A woven wire tyre is held at each edge against the rim's lip by a clamp inside the mesh. Please design that clamp; eight a year.

The lip is a 45 degree cone, narrowing toward the wheel's mid-plane. The mesh on it is 3.7 mm thick but varies a little. On the line of the screws, the mesh's inner face is at 220.7 mm radius, 71.6 mm from the mid-plane. Twenty-four M4 screws, evenly spaced and square to the cone, come through lip and mesh. They end in 25 mm wide metal feet that lie against the clamp's far side. The wires' folded ends lie about 13 to 16 mm beyond the screw line, toward the axle. The mesh is woven by hand round the parts inside it, so the clamp can be in place first.

Each edge passes half the wheel's load: 0.75 kN, and 1.1 kN round the rim at full torque. Sand gets in everywhere.

The screws stand 2 x pi x 220.7 / 24 = 58 mm apart, and wires between them must be gripped too. Separate pads would leave them loose, so the clamp is one closed ring. It is 463 mm across and the finished mesh's edge only about 420 mm, so it must be in place before the weaving starts.

It is a 45 degree cone, 2 mm thick and 27 mm wide along its slope. It reaches 14 mm past the screws toward the axle, so it grips the wires up to their folds, and 13 mm the other way.

The holes are 5.5 mm for M4 screws. With 0.75 mm of play all round, the ring can settle on the uneven mesh instead of hanging on the first few screws. The feet behind it carry the threads, so the ring needs none.

Spinning 5052-H32 gives a seamless cone from a simple former. Rolled strip would need a joint, just where wires must lie flat. The middle is then cut out and the holes drilled in a jig.

The model, in build123d:

```python
"""Clamp ring."""

import math
from build123d import *

CROWN_CENTRE, CROWN_R = 293, 114  # the carcass's outside: an arc over the crown,
WALL_R, LIP_ANGLE = 85, 45  # a tighter one down the wall, then straight along the rim's lip
LIP_EDGE = 9
LIP_SCREW = 21
CLAMP_END = 35
MESH_T = 3.7  # over the crimps
RIM_T = 2
CLAMP_HOLE = 5.5  # the clamp ring floats on its M4 screws, which draw it onto the mesh
STRAPS = 24


def turned(*outline):
    """A section of (radius, z) points, to be revolved about z."""
    with BuildSketch(Plane.XZ) as section:
        Polygon(*outline, align=None)
    return section.sketch


WALL_TOP = CROWN_R * math.pi / 2
WALL_FOOT = WALL_TOP + WALL_R * math.radians(LIP_ANGLE)


def carcass(s, depth=0):
    """Radius and z on the tyre's section, s from the crown along the mesh and depth under its outside."""
    if abs(s) <= WALL_TOP:
        return CROWN_CENTRE + (CROWN_R - depth) * math.cos(s / CROWN_R), (CROWN_R - depth) * math.sin(s / CROWN_R)
    turn, run = (min(abs(s), WALL_FOOT) - WALL_TOP) / WALL_R, max(abs(s) - WALL_FOOT, 0)
    r = CROWN_CENTRE - (WALL_R - depth) * math.sin(turn) - run * math.cos(turn)
    return r, math.copysign(CROWN_R - WALL_R + (WALL_R - depth) * math.cos(turn) - run * math.sin(turn), s)


def lip(run, depth):
    return carcass(WALL_FOOT + run, depth)


def lip_screws(count=STRAPS):
    """On the lip's outer face, each pointing out of it."""
    r, z = lip(LIP_SCREW, -RIM_T)
    return [Rot(0, 0, 360 * k / count) * Pos(r, 0, z) * Rot(0, -LIP_ANGLE, 0) for k in range(count)]


with BuildPart() as ring:
    r, z = lip(CLAMP_END, MESH_T)
    revolve(turned((r, z), (r, z - RIM_T), (r + 0.4 * RIM_T, z - 0.95 * RIM_T), lip(CLAMP_END, MESH_T + RIM_T), lip(LIP_EDGE - 1, MESH_T + RIM_T), lip(LIP_EDGE - 1, MESH_T)), Axis.Z)
    with Locations(*lip_screws()):
        Cylinder(CLAMP_HOLE / 2, 20, mode=Mode.SUBTRACT)

result = ring.part
```
